The lever of a jack's pump has a socket made as two halves that meet on its mid-plane; this is the right one. Take the plunger's pin as datum. The pin is 7 mm thick and passes through a 10.96 mm plunger. The handle's round tip, 20.5 mm across and 45 mm long, lies 20 mm above the pin and enters from the front. An 8 mm rivet, 23 mm behind the pin, joins two links that are 8.2 mm wide together, with 14 mm eyes. With the handle 43 degrees up, a spur on each link must stop the socket on a flat 4 mm above the pin, more than 30 mm behind it. The pump's barrel ends 9.5 mm below the pin. Both halves together take 8.3 kN at the pin and 191 N m. We need 60,000 right halves a year, for outdoor use.

The half is pressed from 2.5 mm 16MnCr5 sheet and case-hardened, because the pin rocks in its hole under load: half of 8.3 kN on 7 x 2.5 mm is 238 MPa. Split at the mid-plane, it lifts off its punch. A single wrapped pressing, with cheeks closer together than its bore is wide, would grip it.

The upper part is half of a 21 mm bore, 50 mm long. Below it the cheek stands 6 mm from the mid-plane beside the plunger, then steps in to 4.3 mm beside the links. At nose, crown and tail the sheet comes to the mid-plane, where the halves are welded before hardening.

The cheek ends 8.5 mm under the pin, 1 mm clear of the barrel. The tail runs to 38 mm behind the pin, with its flat underside at 4 mm for the stop. It is deepest at its root, where it bends most. The holes are 7.3 and 8.3 mm.

The part in CadQuery (millimetres):

```python
"""Socket right."""

import cadquery as cq

EDGE_R = 1.5
SOCKET_BORE, SOCKET_T, SOCKET_AXIS, SOCKET_FRONT, SOCKET_REAR = 21, 2.5, 20, -20, 30
SOCKET_R = 4  # inside radius of the sheet's bend between bore and cheek
CHEEK_H, CHEEK_WIDE, CHEEK_NARROW, CHEEK_BENDS, ARM = 8.5, 6, 4.3, (-16, -5.5, 8, 15), 23
PIN_HOLE = 7.3
RIVET_HOLE = 8.3
STOP_Z = 4
STOP_R = 1
TAIL_BENDS = (31.5, 36)
TAIL_END = 38
TAIL_TIP_H = 3
TAIL_ROOT_H = 11


def socket_form(skin, past=0):
    """The room inside the socket's right half, grown by skin; the plunger pin is the x axis."""
    front, rear, bottom = SOCKET_FRONT - past, TAIL_END + past, -CHEEK_H - past
    widths = (0, 0, CHEEK_WIDE, CHEEK_WIDE, CHEEK_NARROW, CHEEK_NARROW, 0, 0)
    points = [*zip(widths, (front, *CHEEK_BENDS, *TAIL_BENDS, rear)), (-SOCKET_T, rear), (-SOCKET_T, front)]
    plan = cq.Wire.makePolygon([cq.Vector(x, y, bottom) for x, y in points], close=True)
    bends = [v for v in plan.Vertices() if front + 1 < v.Center().y < rear - 1]
    plan = plan.fillet2D(2.4 * SOCKET_T, bends)
    if skin:
        plan = plan.offset2D(skin, "intersection")[0]
    cheeks = cq.Workplane("XY").add(plan).toPending().extrude(SOCKET_AXIS - bottom)
    barrel = (
        cq.Workplane(cq.Plane((0, front - skin, SOCKET_AXIS), (-1, 0, 0), (0, 1, 0)))
        .circle(SOCKET_BORE / 2 + skin)
        .extrude(rear - front + 2 * skin)
    )
    barrel_bottom = SOCKET_AXIS - SOCKET_BORE / 2 - skin

    def is_crease(e):
        c = e.Center()
        return (
            c.x > -0.1
            and barrel_bottom - 0.1 < c.z < SOCKET_AXIS
            and front - skin + 0.1 < c.y < rear + skin - 0.1
        )

    return cheeks.union(barrel).edges().filter(is_crease).fillet(SOCKET_R + SOCKET_T - skin)


# Two pressed halves, welded at nose, crown and tail, in place of one wrapped pressing, which would lock on its punch
top = SOCKET_AXIS + SOCKET_BORE
half = (
    cq.Workplane("YZ")
    .polyline([
        (SOCKET_FRONT, -CHEEK_H), (SOCKET_REAR, -CHEEK_H), (SOCKET_REAR, STOP_Z), (TAIL_END, STOP_Z),
        (TAIL_END, STOP_Z + TAIL_TIP_H), (SOCKET_REAR, STOP_Z + TAIL_ROOT_H), (SOCKET_REAR, top), (SOCKET_FRONT, top),
    ])
    .close()
    .moveTo(0, 0).circle(PIN_HOLE / 2)
    .moveTo(ARM, 0).circle(RIVET_HOLE / 2)
    .extrude(SOCKET_BORE)
    .edges(cq.selectors.NearestToPointSelector((SOCKET_BORE / 2, SOCKET_REAR, -CHEEK_H)))
    .fillet(SOCKET_REAR - ARM)
    .edges(cq.selectors.NearestToPointSelector((SOCKET_BORE / 2, SOCKET_FRONT, -CHEEK_H)))
    .fillet(EDGE_R)
    .edges("|X")
    .edges(cq.selectors.BoxSelector((0, SOCKET_REAR - 1, 0), (SOCKET_BORE, TAIL_END + 1, SOCKET_AXIS)))
    .fillet(STOP_R)
    .intersect(socket_form(SOCKET_T, 4))
    .cut(socket_form(0, 4))
)

result = half
```
